Please design the cover that closes the top of the arm's shoulder, over its electronics. Ice cream drips on it and it is hosed every night; 500 a year.

Measure from the centre of the cover's own rim, along the barrel's axis. The rim plane rises 0.36 toward one side. Below it is a barrel, 112 mm outside and 102 mm inside, with a soft gasket between that is 1.8 mm thick when squeezed. The gasket needs even pressure all round.

The only fixing point is an M3 thread on the axis, in a plate whose top is at 39.2 mm. The plate has a round middle, 20 mm across, and four arms, 10 mm wide, at about 54° and 124° to each side of the rising direction. A 76 mm circuit board lies at 28 mm, and wires pass round its edge. The screw has a nylon sealing washer under its head, 6 mm across and 0.5 mm thick. No screw may stand proud.

A single central screw must squeeze a gasket 54 mm away, so stiffness decides the inside. The cover is moulded in PC-ABS with a 2.5 mm wall. Only the face varies, from 3 mm at its low edge to 1.9 mm at its high edge, where the ribs are deepest. Eight ribs run from the central boss to the wall and keep the face from dishing. They are placed at angles between the plate's arms, so most of them can drop below its top further out.

The cover is 46 mm high on the axis. That leaves room for a boss on the plate and a pocket about 4 mm deep that hides the screw head. The seat under the head is 2.5 mm thick. The washer on it keeps water out of the screw's hole; washer and head take 3.5 mm of the pocket.

Four further ribs reach 5 mm below the rim, with 0.4 mm of play to the barrel's bore, and centre the cover before the screw goes in. Ribs, boss and pocket have draft. The sides taper to a face of 48 mm radius with a 5 mm rounded edge, which sheds water and wipes clean. The screw's pocket does neither: it faces up and holds what drips in, so the hose has to flush it every night. A bead stands 0.8 mm out round the rim.

CAD program (FreeCAD, mm):

```python
"""Base cap."""

import math
import FreeCAD as App
import Part
from FreeCAD import Vector

CLEAR = {3: 3.4, 4: 4.5, 5: 5.5, 6: 6.6, 8: 9}
COUNTERBORE = {3: 6, 4: 7.5, 5: 9.5, 6: 11}

CASE_FRONT = 0.5
MOTOR_PILOT = 3  # of the end shield in the motor case
HUB_SHOULDER = 4.7  # at J1 its root bears 140 MPa with the rated load at full reach, and 225 at J2's peak torque
LIP = 1.5
READER = (22, 10, 4)
ROOF = 5
BOARD_THICK = 1.6
BOARD_POST = 2.5  # over the carrier's roof

# The large drive: z runs from the seam at the output into the housing; x points to the housing's neck.
output_seal_width = 5
main_bearing_width = 13
cup_length = 21.8
spline_width = 10
rotor_seal_width = 4
front_bearing_width = 7
stator_width = 30
winding = 4  # height of an end winding
brake_length = 13

bearing_z = CASE_FRONT + output_seal_width + 1
cup_z = bearing_z + main_bearing_width + HUB_SHOULDER
motor_z = cup_z + cup_length + spline_width
floor_z = motor_z + rotor_seal_width + LIP + front_bearing_width
stator_end = floor_z + 1 + winding + stator_width
brake_z = stator_end + winding + 1 + MOTOR_PILOT + LIP
reader_z = brake_z + brake_length + 2
roof_top = reader_z + 2 * READER[2] + ROOF
board_top = roof_top + BOARD_POST + BOARD_THICK

# The housing
housing_r = 56
seam = 115  # of the cap, on the axis
slope = 0.36  # of that seam, rising toward the neck
gasket = 1.8  # under the cap, as fitted

# The cap
height = 46  # on the axis
face_r = 48
face_x = 1
face_slope = 0.12
edge = 5
cone = 0.3  # the share of its taper that is straight
bead = 0.8  # stands out round the rim

WALL = 5
CAP_WALL = 2.5
CAP_SEAT = 2.5
CAP_BOSS = 9
CAP_RIB = 5
BEAD_HIGH = 4
SPOKES = (0, 27, 90, 155, 180, 205, 270, 333)  # ribs under the face of the base cap, between the arms of its bridge
BRIDGE = 3
BRIDGE_ARM = 10
BRIDGE_POST = 8

# Where the boss ends, on the plate
screw_z = board_top - (seam + gasket * math.hypot(1, slope)) + BRIDGE_POST + BRIDGE


def prism(points, direction):
    """A polygon, extruded."""
    return Part.Face(Part.makePolygon(points + points[:1])).extrude(direction)


def oval(z, r, slope, x=0.0):
    """The line in which a slanted plane through (x, 0, z) cuts an upright cylinder."""
    ellipse = Part.Ellipse(Vector(x + r, 0, z + slope * r), Vector(x, r, z), Vector(x, 0, z))
    return Part.Wire([ellipse.toShape()])


def cap_body(wall=0.0):
    """The cap's outside, or what lies so far within it, which runs on under the rim."""
    loops = []
    low = -0.1 if wall else 0
    for k in range(7):
        u = low + (1 - wall / height - low) * k / 6
        taper = cone * u + (1 - cone) * u * u
        tilt = slope + (face_slope - slope) * u
        lean = (cone + 2 * (1 - cone) * u) * (housing_r - face_r) / height
        x = face_x * taper
        r = housing_r + (face_r - housing_r) * taper - wall * math.hypot(1, lean)
        loops.append(oval(height * u + tilt * x, r, tilt, x))
    body = Part.makeLoft(loops, True, False, False, 8)
    face = max(body.Faces, key=lambda f: f.CenterOfMass.z)
    body = body.makeFillet(edge - wall, face.Edges)
    if not wall:
        rim = [(0, bead), (BEAD_HIGH / 2, bead - 0.1), (BEAD_HIGH, -bead)]
        band = Part.makeLoft([oval(z, housing_r + out, slope) for z, out in rim], True, True)
        body = body.fuse(band).removeSplitter()
    return body


def drafted(d, start, end):
    """A boss or pin of diameter d at its start, with a degree of draft."""
    length = abs(end - start)
    return Part.makeCone(d / 2, d / 2 + length * math.tan(math.radians(1)), length,
                         Vector(0, 0, start), Vector(0, 0, end - start))


def rib(side, angle):
    """A drafted rib from its side view, (r, z)."""
    low = min(z for _, z in side)
    high = max(z for _, z in side)
    foot, top = 0.7, 0.7 + (high - low) * 0.01
    blade = prism([Vector(r, -5, z) for r, z in side], Vector(0, 10, 0))
    wedge = prism([Vector(0, -foot, low), Vector(0, foot, low), Vector(0, top, high), Vector(0, -top, high)],
                  Vector(housing_r + 10, 0, 0))
    return blade.common(wedge).rotated(Vector(0, 0, 0), Vector(0, 0, 1), angle)


def cap_ribs():
    """Four ribs that reach under the rim and centre the cap in its housing."""
    ribs = []
    tip = housing_r - WALL - 0.4
    end = housing_r + 1
    for angle in (0, 90, 180, 270):
        rise = slope * math.cos(math.radians(angle))
        rim = rise * tip
        ribs.append(rib([(tip - 4, rim - CAP_RIB), (tip - 0.8, rim - CAP_RIB), (tip, rim - 1),
                         (tip + 0.05, rim + 1.5), (end, rise * end + 1.5),
                         (end, rim + 75), (tip - 5.5, rim + 75)], angle))
    return ribs


def cap_spokes():
    """Ribs from a single boss to the wall, so that the face doesn't dish and the rim squeezes its gasket."""
    spokes = []
    r, hub, low = housing_r + 1, BRIDGE_ARM + 3, screw_z + 0.3
    start = CAP_BOSS / 2 - 0.5
    for angle in SPOKES:
        end = height + face_slope * r * math.cos(math.radians(angle)) - CAP_WALL - CAP_RIB
        spokes.append(rib([(start, low), (hub, low), (r, end), (r, low + 20), (start, low + 20)], angle))
    return spokes


ribs = cap_ribs()
boss = drafted(CAP_BOSS, screw_z, screw_z + 40)

room = cap_body(CAP_WALL).cut(ribs + [boss] + cap_spokes()).removeSplitter()

# The toes of the ribs, up to just above the rim
under = prism([Vector(-70, -70, 1 - 70 * slope), Vector(70, -70, 1 + 70 * slope),
               Vector(70, -70, -60), Vector(-70, -70, -60)], Vector(0, 140, 0))
toes = [r.common(under) for r in ribs]

shell = cap_body().cut(room)
shell = shell.fuse(toes).removeSplitter()
shell = shell.cut(drafted(COUNTERBORE[3] + 0.2, screw_z + CAP_SEAT, screw_z + 40))
shell = shell.cut(drafted(CLEAR[3], screw_z + CAP_SEAT + 0.5, screw_z - 1))

result = shell
Part.show(result)
```
